- Forearm housing of a 150 kg robot. Datum: elbow axis; x forward, y left, z up (mm).
- Right, y −113: elbow reducer, spigot 270 × 53, twenty M10 on 320.
- Left, y 124: motor, spigot 180, four M12 on 215; its 28 mm pinion runs through a 47 × 7 seal.
- Rear, x −235: motors at z 213, 45, −123; spigots 130, four M10 on 165. The outer two slide ±3 to tension belts lying between x −223 and −178.
- Tube bearing 80 × 16 at x −135, z 45; its retainer has two M6, 102 apart, above and below.
- Front, x 485, z 45: forearm tube, pilot 170, twelve M10 on 220, one 10 mm dowel at radius 104, 15° left of the top.
- Left, y 112: end cap 90 × 10 at x 352, z 45.
- Stop plate, y −120: three M16 at radius 215, at −8°, 14°, 36°.
- Valve plate, z 322: M12 pairs 80 apart, x −215 and 275.
- Conduit bracket, y −113: two M8, 64 apart, at x 308, z 62.
- Link-arm lugs sweep radius 184 to 256, up to y −116.
- Elbow peak 9,700 N m. 400 a year.

Motors, reducer and shafts must keep their places to each other under 9,700 N m, so one hollow box carries them all. I sand-cast it in A356: light at the end of a moving link, and 400 a year pays for a pattern but not a die.

The walls are 13 mm. The sides stay within y ±110 beside the sweeping lugs, which leaves 6 mm.

The reducer sits in a closed cup, open only at the pinion's seal, so its grease can't reach the belts. A second core forms the belt room and shaft tunnel, with a web between them for the tube bearing.

Twenty M10 screws at about 42 kN hold 20 × 42 × 0.12 × 0.16 = 16 kN m by friction. Their threads go 20 mm deep, twice their diameter, because the metal is soft.

The outer motors' spigot seats are bored twice, 3 mm to either side, which makes the slides. All seats are milled, and the rims of the right, left and front faces are broken 0.5 mm. So are those of the motor wall and the two valve plate pads, because hands meet those too and a sharp milled rim cuts. The rear pad stands 2 mm ahead of the motor wall's face: flush with it, the two rims would run into each other. A capped opening on the left leads into the tunnel.

CAD program (build123d, mm):

```python
"""Arm housing."""

import math
from dataclasses import dataclass
from functools import cache
from build123d import *

ARM_OFFSET = 45
RANGE = {"A1": (-185, 185), "A2": (-40, 93), "A3": (-210, 58), "A4": (-350, 350), "A5": (-120, 120), "A6": (-350, 350)}
STOCK = 3
LEAD = 0.5
EDGE = 0.5
PITCH = {3: 0.5, 4: 0.7, 5: 0.8, 6: 1, 8: 1.25, 10: 1.5, 12: 1.75, 16: 2, 20: 2.5, 24: 3}


@dataclass(frozen=True)
class Motor:
    """A servo motor on an IEC flange: face at z = 0, shaft toward +Z."""
    square: float
    flange: float
    length: float
    spigot: float
    circle: float
    screw: int
    shaft: float
    shaft_length: float
    key: float
    key_top: float
    take_up: float = 0  # its flange holes are slotted this far both ways, to set a belt


@dataclass(frozen=True)
class Reducer:
    """A cycloidal reducer with its own output bearings: seat at z = 0, output toward +Z. Screws are (circle, count, thread)."""
    d: float
    case: float
    length: float
    spigot: float
    spigot_length: float
    carrier: float
    pilot: float
    case_screws: tuple
    carrier_screws: tuple


MAIN_MOTOR = Motor(190, 18, 275, 180, 215, 12, 32, 58, 10, 19)
WRIST_MOTOR = Motor(142, 14, 215, 130, 165, 10, 32, 58, 10, 19, 3)
ELBOW_GEAR = Reducer(350, 37, 62, 270, 53, 246, 120, (320, 20, 10), (205, 18, 12))
OVERRUN = {"A1": 2, "A2": 1, "A3": 1, "A5": 1.5}
STOPS = {axis: (RANGE[axis][0] - angle, RANGE[axis][1] + angle) for axis, angle in OVERRUN.items()}
LINK_TOP_Y = -175
ARM_ROWS = ((-215, -205, 292, 106, 32), (-60, -188, 256, 110, 38), (120, -148, 204, 110, 50), (290, -102, 172, 110, 74), (455, -70, 160, 110, 100))
ARM_REAR, ARM_FRONT, ARM_WALL, ARM_FLANGE_D, ARM_PILOT = -235, 485, 13, 246, 170
ELBOW_Y, ELBOW_MOTOR_Y = LINK_TOP_Y + ELBOW_GEAR.length, 124
PAD_X, PAD_Z, PAD_HOLES = (-215, 275), 322, 80
WEB_X, MOTOR_PITCH = -135, 168
SLEEVE_D = 80
BELT_X = {"A6": -226, "A4": -201}  # rear edge of each motor's pulley: both belts run over the motors' shafts
CUT = Mode.SUBTRACT
CENTRE = ((0, 0),)


def on_x(x, way=1, y=0, z=0):
    """A plane across X that looks along way. Its own y is Z."""
    return Plane((x, y, z), x_dir=(0, way, 0), z_dir=(way, 0, 0))


def on_y(y, way=-1, x=0, z=0):
    """A plane across Y that looks along way. Its own x is X; its y is Z when it looks to -Y."""
    return Plane((x, y, z), x_dir=(1, 0, 0), z_dir=(0, way, 0))


def on_z(z, way=1, x=0, y=0):
    """A plane across Z that looks along way. Its own x is X."""
    return Plane((x, y, z), x_dir=(1, 0, 0), z_dir=(0, 0, way))


def polar(r, angle, x=0, y=0):
    return x + r * math.cos(math.radians(angle)), y + r * math.sin(math.radians(angle))


def circle_of(d, count, start=0):
    return [polar(d / 2, start + 360 * k / count) for k in range(count)]


def screw_circle(screws, half_step=True):
    return circle_of(*screws[:2], 180 / screws[1] * half_step)


def corners(w, h, x=0, y=0):
    return [(x + i * w / 2, y + j * h / 2) for i, j in ((-1, -1), (1, -1), (1, 1), (-1, 1))]


def outline(points, radius=0):
    """A flat face through corners (x, y) or (x, y, own radius)."""
    spots, runs = [Vector(p[0], p[1]) for p in points], []
    for k, here in enumerate(spots):
        r = points[k][2] if len(points[k]) > 2 else radius
        back, ahead = (spots[k - 1] - here).normalized(), (spots[(k + 1) % len(spots)] - here).normalized()
        half = math.radians(back.get_angle(ahead)) / 2
        if r:
            leg, middle = r / math.tan(half), (back + ahead).normalized() * (r / math.sin(half) - r)
            runs.append((here + back * leg, here + middle, here + ahead * leg))
        else:
            runs.append((here,))
    edges = []
    for run, following in zip(runs, runs[1:] + runs[:1]):
        if len(run) == 3:
            edges.append(Edge.make_three_point_arc(*run))
        if (run[-1] - following[0]).length > 1e-6:
            edges.append(Edge.make_line(run[-1], following[0]))
    return Face(Wire(edges))


def pad(plane, points, height, radius=0, mode=Mode.ADD):
    """Extrudes an outline from the plane."""
    extrude(plane * outline(points, radius), height, dir=plane.z_dir, mode=mode)


def looped(circles, grow=0):
    """A flat face whose edge runs anticlockwise round circles (x, y, radius); a negative radius is a hollow."""
    rounds = [(Vector(x, y), r + grow) for x, y, r in circles]
    normals = [math.atan2((b - a).Y, (b - a).X) - math.acos((p - q) / (b - a).length) for (a, p), (b, q) in zip(rounds, rounds[1:] + rounds[:1])]
    edges = []
    for k, ((centre, r), (ahead, q)) in enumerate(zip(rounds, rounds[1:] + rounds[:1])):
        sweep = (normals[k] - normals[k - 1]) % math.copysign(math.tau, r)
        ways = [Vector(math.cos(t), math.sin(t)) for t in (normals[k - 1], normals[k - 1] + sweep / 2, normals[k])]
        edges += [Edge.make_three_point_arc(*(centre + way * r for way in ways)), Edge.make_line(centre + ways[2] * r, ahead + ways[2] * q)]
    return Face(Wire(edges))


def blend(*sections, ruled=True, mode=Mode.ADD):
    """Lofts through sections of (plane, corners, radius)."""
    add(Solid.make_loft([(plane * outline(*rest)).outer_wire() for plane, *rest in sections], ruled), mode=mode)


def drafted(plane, circles, *ends, draft=1.5, edge=0, mode=Mode.ADD):
    """Extrudes an outline round circles from the plane to one or two ends, with draft and a rounded edge at each."""
    levels = sorted({0, *ends})
    solid = Solid.make_loft([(Plane.XY.offset(z) * looped(circles, -abs(z) * math.tan(math.radians(draft)))).outer_wire() for z in levels], True)
    if edge:
        solid = solid.fillet(edge, [e for e in solid.edges() if any(abs(e.center().Z - z) < 1e-3 for z in ends)])
    add(plane.location * solid, mode=mode)


def block(w, h, r, x=0, y=0):
    """The four corner circles of a rounded rectangle."""
    return [(*spot, r) for spot in corners(w - 2 * r, h - 2 * r, x, y)]


def spin(plane, points, radius=0, mode=Mode.ADD):
    """Revolves a profile of (diameter, height) or (diameter, height, corner radius) about the plane's normal."""
    profile = plane.location * (Plane.XZ * outline([(p[0] / 2, *p[1:]) for p in points], radius))
    revolve(profile, Axis(plane.origin, plane.z_dir), mode=mode)


def rod(plane, d, z0, z1, d1=None, edge=0, mode=Mode.ADD):
    """A cylinder or cone on the plane's normal, its far edge rounded."""
    spin(plane, [(0, z0), (d, z0), (d1 or d, z1, edge), (0, z1)], mode=mode)


@dataclass
class Cut:
    """A machined feature. Its plane lies on the finished face and looks at the tool."""
    kind: str
    name: str
    plane: Plane
    spots: tuple
    d: float
    depth: float = 0
    cored: float = 0  # the opening that is there before the cut
    above: float = 0  # how far metal may stand above the plane
    through: bool = False
    pitch: float = 0

    @property
    def drill_depth(self):
        return self.depth + (3 * self.pitch if self.kind == "tap" else 2 if self.kind == "ream" else 0) * (not self.through)


def faced(name, plane, d, cored=0, spots=CENTRE, above=STOCK):
    return Cut("face", name, plane, spots, d, 0, cored, above)


def planed(name, plane, rim, above=STOCK):
    return Cut("plane", name, plane, rim, 0, 0, 0, above)


def seat(name, plane, d, depth, cored=0, spots=CENTRE, above=0):
    return Cut("seat", name, plane, spots, d, depth, cored, above)


def sunk(name, plane, spots, d, depth, above=0, pilot=0):
    return Cut("sink", name, plane, spots, d, depth, pilot, above)


def tapped(name, plane, spots, d, depth, through=False, fine=0):
    return Cut("tap", name, plane, spots, d, depth, through=through, pitch=fine or PITCH[d])


def reamed(name, plane, spots, d, depth, through=False):
    return Cut("ream", name, plane, spots, d, depth, through=through)


def broken(name, plane):
    return Cut("rim", name, plane, CENTRE, 0, EDGE)


def rims(sides, plane):
    """The outlines of those sides of a piece that lie in the plane."""
    return [side.outer_wire() for side in sides.filter_by(plane) if plane.contains(side.center(), 1e-3)]


def machine(cuts):
    """Takes the machined features off the part in hand."""
    for cut in cuts:
        d, top, deep = cut.d, cut.above + 0.5, cut.drill_depth
        if cut.kind == "rim":
            chamfer([edge for rim in rims(faces(), cut.plane) for edge in rim.edges()], cut.depth)
            continue
        if cut.kind == "profile":
            extrude(Face(cut.cored.offset_2d(10), [cut.cored]), deep, dir=-cut.plane.z_dir, mode=CUT)
            continue
        if cut.kind == "teeth":
            extrude(cut.plane * Face(Wire.make_circle(d / 2 + 1), [looped(cut.spots).outer_wire()]), deep, dir=-cut.plane.z_dir, mode=CUT)
            continue
        if cut.kind == "plane":
            pad(cut.plane, cut.spots, top, mode=CUT)
            continue
        if cut.kind == "spigot":
            spin(cut.plane, [(d, 0), (cut.cored, 0), (cut.cored, top), (d, top)], mode=CUT)
            continue
        if cut.kind == "slot":
            a, b = map(Vector, cut.spots)
            along = (b - a).normalized() * d / 2
            across = Vector(-along.Y, along.X)
            rim = [a - along - across, b + along - across, b + along + across, a - along + across]
            pad(cut.plane.offset(-deep), [(p.X, p.Y) for p in rim], deep + top, d / 2, CUT)
            continue
        point = 0.18 * d * (cut.kind in ("drill", "tap", "ream") and not cut.through)
        mouth = [(d + 2 * LEAD, top), (d + 2 * LEAD, 0), (d, -LEAD)] if cut.kind in ("seat", "ream") and not cut.above else [(d, top)]
        foot = [(d, -cut.depth), (d - cut.pitch, -cut.depth), (d - cut.pitch, -deep)] if cut.kind == "tap" and not cut.through else [(d, -deep)]
        point *= foot[-1][0] / d
        tool = Solid.revolve(Plane.XZ * outline([(x / 2, z) for x, z in [(0, top), *mouth, *foot, (0, -deep - point)]]), 360, Axis.Z)
        add([cut.plane.location * Pos(x, y) * tool for x, y in cut.spots], mode=CUT)


def cast(form, cores, cuts):
    """The casting is its form less its cores; then it is machined."""
    add(form)
    for core in cores:
        add(core, mode=CUT)
    machine(cuts)


def motor_seat(name, plane, motor, cored, depth, above=0):
    return [seat(f"{name} motor spigot", plane, motor.spigot, 6, cored, above=above), tapped(f"{name} motor screws", plane, circle_of(motor.circle, 4, 45), motor.screw, depth)]


def seal_seat(name, plane, wall):
    """For a shaft seal DIN 3760 28 x 47 x 7."""
    return [sunk(f"{name} pinion passage", plane, CENTRE, 36, wall + 2), seat(f"{name} seal", plane, 47, 7, 36)]


WRIST_MOTOR_Z = {"A4": ARM_OFFSET + MOTOR_PITCH, "A5": ARM_OFFSET, "A6": ARM_OFFSET - MOTOR_PITCH}
ARM_SCREWS = (220, 12, 10)
ARM_DOWEL = polar(104, 75)
ARM_CAP_X, ARM_CAP_Y, CAP_D, CAP_HOLE, ARM_BRACKET = 352, 112, 90, SLEEVE_D - 8, (308, 62)
ARM_LUG = (-70, -224)  # the tip of the lug under the housing
ELBOW_STOCK = 11  # the raw casting lies on this face
STOP_ANGLE = sum(STOPS["A3"]) / 2 + 90
STOP_Y = -120
STOP_SCREWS = [polar(215, STOP_ANGLE + angle) for angle in (-22, 0, 22)]
BEARING_SCREWS = ((0, -51), (0, 51))


def arm_section(x, bottom, top, half, radius, wall=0):
    """Top and bottom fall away from the parting at y = 0."""
    side = [(half - wall, bottom + wall + 3, radius - wall), (half - wall, top - wall - 3, radius - wall)]
    return on_x(x), [(0, bottom + wall), *side, (0, top - wall), *[(-y, z, r) for y, z, r in side[::-1]]]


@cache
def arm_form():
    """The housing with its motor wall, equipment pads and bosses; the front flange runs on as a core print."""
    with BuildPart() as form:
        blend(*[arm_section(*row) for row in ARM_ROWS], ruled=False)
        drafted(on_y(0), [(-219, -252, 22), (-180, -190, 20), (-205, 280, 20), (-229, 290, 12)], -100, 100, edge=8)
        for x, foot in zip(PAD_X, (270, 150)):
            # The rear pad stands 2 mm ahead of the milled motor wall, so that each has a rim of its own to break
            drafted(on_y(0), [(x - 10, foot, 8), (x + 22, foot, 8), (x + 14, PAD_Z - 3, 8), (x - 10, PAD_Z - 3, 8)], -62, 62, edge=5)
        spin(on_x(0, z=ARM_OFFSET), [(0, 420), (208, 420), (ARM_FLANGE_D, 452, 10), (ARM_FLANGE_D, ARM_FRONT + 60), (0, ARM_FRONT + 60)])
        rod(on_y(0), ELBOW_GEAR.d + 10, 0, -ELBOW_Y + ELBOW_STOCK, ELBOW_GEAR.d + 3)
        for x, z in STOP_SCREWS:
            rod(on_y(0, -1, x, z), 56, 60, STOCK - STOP_Y, 52)
        x, z = ARM_LUG
        drafted(on_y(0), [(x, z + 44, 30), (x, z + 20, 20)], -60, 60, edge=8)
        drafted(on_y(-60), block(110, 60, 10, *ARM_BRACKET), -ELBOW_Y + STOCK - 60)
        drafted(on_y(60, 1), block(206, 206, 24), ELBOW_MOTOR_Y + STOCK - 60)
        rod(on_y(0, 1, ARM_CAP_X, ARM_OFFSET), 108, 60, ARM_CAP_Y + STOCK, 102)
    return form.part


@cache
def arm_cores():
    """Belt room and shaft tunnel, parted by the bearing web; the elbow reducer sits in a closed cup"""
    with BuildPart() as core:
        blend(*[arm_section(*row, ARM_WALL) for row in ARM_ROWS], ruled=False)
        pad(on_x(WEB_X - STOCK), corners(240, 140, 0, ARM_OFFSET), 27, mode=CUT)
        spin(on_y(0), [(0, 43), (296, 43, 10), (300, 82), (356, 82), (356, 120), (0, 120)], mode=CUT)
        for x, z in STOP_SCREWS:
            rod(on_y(0, -1, x, z), 40, 120, 68, mode=CUT)
        pad(on_y(-86), corners(100, 30, *ARM_BRACKET), 40, 12, CUT)
        pad(on_y(91, 1), corners(200, 200), 40, 24, CUT)
        rod(on_y(0, 1), 168, 60, 140)
        rod(on_y(0, 1, ARM_CAP_X, ARM_OFFSET), CAP_HOLE, 40, 130)
        rod(on_x(0, z=ARM_OFFSET), 68, WEB_X - 10, WEB_X + 30)
        spin(on_x(0, z=ARM_OFFSET), [(0, 440), (160, 440), (160, ARM_FRONT + STOCK), (260, ARM_FRONT + STOCK), (260, ARM_FRONT + 70), (0, ARM_FRONT + 70)])
        for z in WRIST_MOTOR_Z.values():
            rod(on_x(0, z=z), 123, -260, -205)
        pad(on_x(BELT_X["A6"]), corners(94, 2 * MOTOR_PITCH, 0, ARM_OFFSET), 14)
    with BuildPart() as cup:
        rod(on_y(0), 262, 130, 60, 260, edge=2)
    return [core.part, cup.part]


ARM_CUTS = [
    faced("elbow reducer face", on_y(ELBOW_Y), ELBOW_GEAR.d + 12, 250, above=ELBOW_STOCK),
    faced("stop plate bosses", on_y(STOP_Y), 58, spots=STOP_SCREWS),
    seat("elbow reducer spigot", on_y(ELBOW_Y), ELBOW_GEAR.spigot, ELBOW_GEAR.spigot_length - 1, 254),
    seat("cup floor", on_y(ELBOW_Y + ELBOW_GEAR.spigot_length - 1), ELBOW_GEAR.spigot, 4, above=0.1),
    *seal_seat("elbow", on_y(ELBOW_Y + ELBOW_GEAR.spigot_length + 3), 14),
    tapped("elbow reducer screws", on_y(ELBOW_Y), screw_circle(ELBOW_GEAR.case_screws), 10, 20),
    tapped("stop plate screws", on_y(STOP_Y), STOP_SCREWS, 16, 38),
    planed("bracket pad", on_y(ELBOW_Y, -1, *ARM_BRACKET), [(*p, 11) for p in corners(116, 66)]),
    tapped("bracket screws", on_y(ELBOW_Y, -1, *ARM_BRACKET), ((-32, 0), (32, 0)), 8, 17),
    planed("elbow motor face", on_y(ELBOW_MOTOR_Y, 1), [(*p, 11) for p in corners(214, 214)], above=6),
    *motor_seat("elbow", on_y(ELBOW_MOTOR_Y, 1), MAIN_MOTOR, 164, 25),
    faced("cap face", on_y(ARM_CAP_Y, 1, ARM_CAP_X, ARM_OFFSET), 110),
    seat("cap bore", on_y(ARM_CAP_Y, 1, ARM_CAP_X, ARM_OFFSET), CAP_D, 10, CAP_HOLE),
    planed("motor wall", on_x(ARM_REAR, -1), [(*p, 11) for p in corners(224, 630, 0, 25)], above=6),
    seat("A5 motor spigot", on_x(ARM_REAR, -1, z=ARM_OFFSET), WRIST_MOTOR.spigot, 5, 120),
    *[seat(f"{axis} motor slide", on_x(ARM_REAR, -1, z=WRIST_MOTOR_Z[axis]), WRIST_MOTOR.spigot + 0.5, 5, 112, [(0, side * WRIST_MOTOR.take_up) for side in (-1, 1)], 0.1) for axis in BELT_X],
    tapped("wrist motor screws", on_x(ARM_REAR, -1), [(x, y + z) for z in WRIST_MOTOR_Z.values() for x, y in circle_of(WRIST_MOTOR.circle, 4, 45)], 10, ARM_ROWS[0][0] - ARM_REAR, through=True),
    seat("web face", on_x(WEB_X - STOCK, -1, z=ARM_OFFSET), 90, STOCK, 68, above=1),
    sunk("retainer faces", on_x(WEB_X - STOCK, -1, z=ARM_OFFSET), BEARING_SCREWS, 19.5, STOCK),
    seat("tube bearing", on_x(WEB_X, -1, z=ARM_OFFSET), 80, 16, 68),
    faced("front face", on_x(ARM_FRONT, z=ARM_OFFSET), ARM_FLANGE_D + 6, 150),
    seat("front pilot", on_x(ARM_FRONT, z=ARM_OFFSET), ARM_PILOT, 7, 160),
    tapped("front screws", on_x(ARM_FRONT, z=ARM_OFFSET), screw_circle(ARM_SCREWS, False), 10, 23),
    reamed("front dowel", on_x(ARM_FRONT, z=ARM_OFFSET), [ARM_DOWEL], 10, 10),
    *[planed("equipment pad", on_z(PAD_Z), [(*p, 11) for p in corners(66, 146, x)], above=6) for x in PAD_X],
    tapped("equipment screws", on_z(PAD_Z), [(x, side * PAD_HOLES / 2) for x in PAD_X for side in (-1, 1)], 12, 24),
    broken("edges of reducer face and bracket pad", on_y(ELBOW_Y)),
    broken("edges of the stop plate bosses", on_y(STOP_Y)),
    broken("edge of the elbow motor face", on_y(ELBOW_MOTOR_Y, 1)),
    broken("edge of the cap face", on_y(ARM_CAP_Y, 1)),
    broken("edge of the front face", on_x(ARM_FRONT)),
    broken("edge of the motor wall", on_x(ARM_REAR, -1)),
    broken("edges of the equipment pads", on_z(PAD_Z)),
]
ARM_JIG = [tapped("bearing screws", on_x(WEB_X, -1, z=ARM_OFFSET), BEARING_SCREWS, 6, 14)]

with BuildPart() as arm:
    cast(arm_form(), arm_cores(), ARM_CUTS + ARM_JIG)

result = arm.part
```
